Three gears in the feed drives of a grinding machine turn on fixed axles that stand out from iron walls. All three use this part. Distances run from the wall's face.

- Gear: 59.9 mm long over its hub, with an 18 mm bronze bush, 22 mm outside, at each end. It must turn freely and have no more than 0.5 mm of end play.
- Wall: 20 mm thick, reached only from the gear's side.
- Load: up to 350 N across the axle, 39 mm from the wall, turned slowly by hand.
- The gear must come off with ordinary tools.
- The bushes hold their own oil; some grit may reach them.
- 120 a year, three to a machine.

With only one side within reach, axle, fastening and retainer become one piece: a stud with a thread at one end and a head at the other.

The journal is 17.96 mm, 0.04 mm under the bushes, and is hardened and ground because it runs in bronze. The head starts 60.2 mm from the wall, which leaves the 59.9 mm gear 0.3 mm of end play. It is a hexagon 24 mm across flats, so it covers the end of the bush and takes a spanner.

The M12 end is 18 mm long, 15 mm of it threaded, and stays within the wall. An undercut lets the journal's shoulder pull up flat, which holds the stud square. If the 9.4 mm undercut carried all the bending, it would see 350 x 39 / 81.5 = 167 MPa, which C45 bears. The stud is turned and threaded on the bar, and the hexagon is milled.

CAD program (CadQuery, mm):

```python
"""Idler stud."""

import math

import cadquery as cq

JACK_L = 60

# A shaft with its threaded end chamfered
stud = (
    cq.Workplane("XY", origin=(0, 0, -18))
    .circle(12 / 2)
    .extrude(18)
    .faces("<Z")
    .chamfer(0.5)
)
shank = cq.Workplane("XY").circle(17.96 / 2).extrude(JACK_L + 4)
stud = stud.union(shank)

# The undercut between the shoulder and the thread (DIN 76)
relief = (
    cq.Workplane("XY", origin=(0, 0, -3))
    .circle(12 / 2 + 0.01)
    .circle(round(12 / 2 - 0.75 * 1.75, 1))
    .extrude(3)
)
stud = stud.cut(relief)

hexagon = (
    cq.Workplane("XY", origin=(0, 0, JACK_L + 0.2))
    .polygon(6, 24 / math.cos(math.pi / 6))
    .extrude(7.8)
)
stud = stud.union(hexagon)

result = stud
```
